This is the sliding upper half of a short telescopic leg, which sets the height of a conveyor's loading end.

- All heights are from the floor, at the middle setting.
- The fixed half is a channel, 64 wide and 22 deep inside, open toward the conveyor's middle. Its top is at 240, with 9 mm holes at 173 and 213 for M8 bolts, class 8.8.
- A cross rung, 16 across, butts against this part's inner face at 173 and takes the lower bolt.
- A 3 mm bracket under the rail lies on this part's outer face. It is held by an M8 pivot bolt at 295 and an M8 locking bolt at 265.
- Bolt heads under the rail reach down to 349.
- The clamp must allow 20 of travel each way, although the bracket meets the fixed half after 7 of the way down.
- Load, at four times the even share of eight legs: 4 × 345 kg × 9.81/8 = 1.7 kN, downward.
- Indoors, dry, 5 to 40 °C.
- Quantity: 240 a year.

Height is set once and then held by two clamped bolts, so this half carries the slot and the fixed half has plain holes. The bolts sit 40 apart and each needs 20 of travel both ways. Their paths meet, so one slot serves both: 9 wide and 89 long.

The load is held by friction. Each bolt takes 850 N, which at a friction of 0.1 needs 8.5 kN of clamping. That is less than half an M8's proof load of 36.6 × 580 = 21 kN.

The leg is a channel 63 × 22 of 3 mm S235 sheet, laser cut, folded and powder coated. It nests in the fixed half with 0.5 mm each side. Its 190 length runs from 120 to 310, so 120 overlaps at the middle setting and 100 when fully raised.

Two 9 mm holes take the pivot and locking bolts. If the pivot bolt carried everything, its hole would see 1,700/(8 × 3) = 71 N/mm².

The model, in CadQuery:

```python
"""Short inner leg. z = 0 is its lower end, 120 above the floor at the middle setting; x = 0 is its outer face. The heights below are from the floor."""

import cadquery as cq

INFEED_Z = 495
RAIL_H = 135
RAIL_T = 3
INNER_LEG_W = 63
INNER_LEG_FLANGE = 22
OUTER_TOP = 240
OVERLAP = 120
RUNG = 173
CLAMPS = [RUNG, 213]  # bolts through both legs; a short stand's rung is the nut of one
LEG_SLOT = 20  # each way from the bolt; a short stand sinks 7 only, until its bracket meets the outer leg
PIVOT = 65
LOCK_R = 30
LEG_HEAD = 15
CLEAR = {4: 4.5, 5: 5.5, 6: 6.6, 8: 9, 10: 11, 12: 13.5}

PIVOT_Z = INFEED_Z - RAIL_H - PIVOT

bottom = OUTER_TOP - OVERLAP
height = PIVOT_Z + LEG_HEAD - bottom
holes = [PIVOT_Z, PIVOT_Z - LOCK_R]

# Folded channel, with an inside radius of one thickness
inside = (
    cq.Workplane("XY")
    .box(INNER_LEG_FLANGE - RAIL_T, INNER_LEG_W - 2 * RAIL_T, height, centered=(False, True, False))
    .edges("|Z and <X")
    .fillet(RAIL_T)
    .translate((RAIL_T, 0, 0))
)
leg = (
    cq.Workplane("XY")
    .box(INNER_LEG_FLANGE, INNER_LEG_W, height, centered=(False, True, False))
    .edges("|Z and <X")
    .fillet(2 * RAIL_T)
    .cut(inside)
)

# Pivot and lock holes
leg = (
    leg.copyWorkplane(cq.Workplane("YZ"))
    .pushPoints([(0, z - bottom) for z in holes])
    .circle(CLEAR[8] / 2)
    .cutBlind(RAIL_T)
)

# The slots of the two clamp bolts run into one
leg = (
    leg.copyWorkplane(cq.Workplane("YZ"))
    .pushPoints([(0, sum(CLAMPS) / 2 - bottom)])
    .slot2D(CLAMPS[1] - CLAMPS[0] + 2 * LEG_SLOT + CLEAR[8], CLEAR[8], 90)
    .cutBlind(RAIL_T)
)

result = leg
```
